We need a hand-operated lock for the tilt of a small tool arm. The arm sits in an aluminium fork and already drags with 0.2 N m. The lock should at least double that with a light turn of the fingers, and be eased just as simply, often with gloves on.

Measured from the fork's outer face, an M4 thread runs right through the 6 mm cheek, and the arm's flat side lies 6.1 mm in. The thread's axis is 10 mm from the arm's pivot. The arm backs onto a friction washer, so pressure at this spot adds drag on both sides. The arm's surface is anodised and slides past the end of the lock whenever the tilt is changed. It is wiped down with the rest of the instrument. 300 a year.

To add 0.2 N m at a radius of 10 mm, with friction of 0.2 on both sides of the arm, the screw must press with 0.2 / (2 x 0.2 x 0.01) = 50 N. An M4 thread gives more than that at 0.1 N m, so a small knurled head is enough and no lever is needed.

The head is 9.5 mm across and 4 mm high, with a straight knurl of 0.6 mm pitch that gloves can hold. The shank is 10 mm long. It needs 6.1 mm to reach the arm, so the head stands 3.9 mm off the fork. That leaves room for fingertips and means the head never bottoms before the tip presses.

The tip is flat with a 0.4 mm chamfer, so it slides over the anodised arm and does not dig in. Head, thread and tip are turned in one piece from 303 stainless, which cuts freely and stands wiping without a coating.

The model, in CadQuery:

```python
"""Nose screw."""

from math import pi
import cadquery as cq

NOSE_SCREW = (9.5, 4, 4, 10)
KNURL, KNURL_DEEP = 0.6, 0.2  # straight knurl: pitch and depth


def solid_round(profile):
    """The solid of an outline of (radius, z) about z."""
    points = [(0, profile[0][1]), *profile, (0, profile[-1][1])]
    return cq.Workplane("XZ").polyline(points).close().revolve(360, (0, 0, 0), (0, 1, 0))


def thumb_head(head, high):
    """The outline of a knurled head that stands on z = 0."""
    return [(head / 2 - 0.4, 0), (head / 2, 0.4), (head / 2, high - 0.4), (head / 2 - 0.4, high)]


def knurl(head, high):
    """The grooves to cut into such a head."""
    return (
        cq.Workplane("XY")
        .polarArray(head / 2, 0, 360, round(pi * head / KNURL))
        .polygon(4, 2 * KNURL_DEEP)
        .extrude(high)
    )


def thumb_outline(screw, tip):
    head, high, d, length = screw
    return [*[(r, z - length) for r, z in tip], (d / 2, 0), *thumb_head(head, high)]


NOSE_OUTLINE = thumb_outline(NOSE_SCREW, [(NOSE_SCREW[2] / 2 - 0.4, 0), (NOSE_SCREW[2] / 2, 0.4)])

result = solid_round(NOSE_OUTLINE).cut(knurl(*NOSE_SCREW[:2]))
```
